A hoist gearmotor of 98 kg sits at the head of each lift column and needs a seat.

Take the point under the middle of its output shaft as datum, x toward the column, y to the rear. The gearbox foot is 195 mm below the shaft and covers x = ±100, y = −130 to 170. It has M16 threads, 30 deep, at x = ±75 and y = −90 and 110.

A vertical steel rib on the column offers its face at x = 160. Two triangular brackets can support the seat from below, at y = 10 and 200.

The shaft's torque reaction is 586 N·m, 1.5 times that at peak. The chain puts about 3 kN down on the gearbox besides its weight. Clean indoor air. Two per machine, 20 a year.

The seat is a 260 × 360 × 15 mm plate in S355. It starts flush with the front and inboard edges of the gearbox foot. It runs to the rib at x = 160, where it is welded, and back to y = 230, so that it also covers the rear bracket.

About 4 kN down at 160 mm from the rib gives 0.64 kN·m. On the bare plate that is 640,000 / (360 × 15² / 6) = 47 MPa, and the brackets take most of it. The torque reaction is 586 / 0.2 = 2.9 kN on each pair of bolts.

Four 18 mm holes let M16 bolts come up from below into the foot. The play allows the gearbox to be lined up before tightening. Outline and holes come off the laser in one cut, and the plate is painted after welding.

The part in OpenSCAD (millimetres):

```openscad
// Shelf. Drawn about the plate's middle, which lies at x = 30, y = 50 from the datum and 7.5 below the gearbox foot.
//
// REDUCER_X, SHAFT_Y and SHELF_AT are measured from the machine's own zero; only their differences count here.

$fn = 96;

PLATE = 15;
CLEAR_M16 = 18;  // clearance hole
SHAFT_Y = -40;
REDUCER_X = 2430;
REDUCER_BOLTS = [for (x = [-75, 75], y = [-90, 110]) [x, y]];
SHELF = [260, 360];
SHELF_AT = [2460, 10];
corner = 10;
holes = [for (p = REDUCER_BOLTS) [REDUCER_X, SHAFT_Y] + p - SHELF_AT];

module rounded_rectangle(size, r) {
    offset(r = r)
        offset(delta = -r)
            square(size, center = true);
}

linear_extrude(height = PLATE, center = true)
    difference() {
        rounded_rectangle(SHELF, corner);
        for (p = holes)
            translate(p)
                circle(d = CLEAR_M16);
    }
```
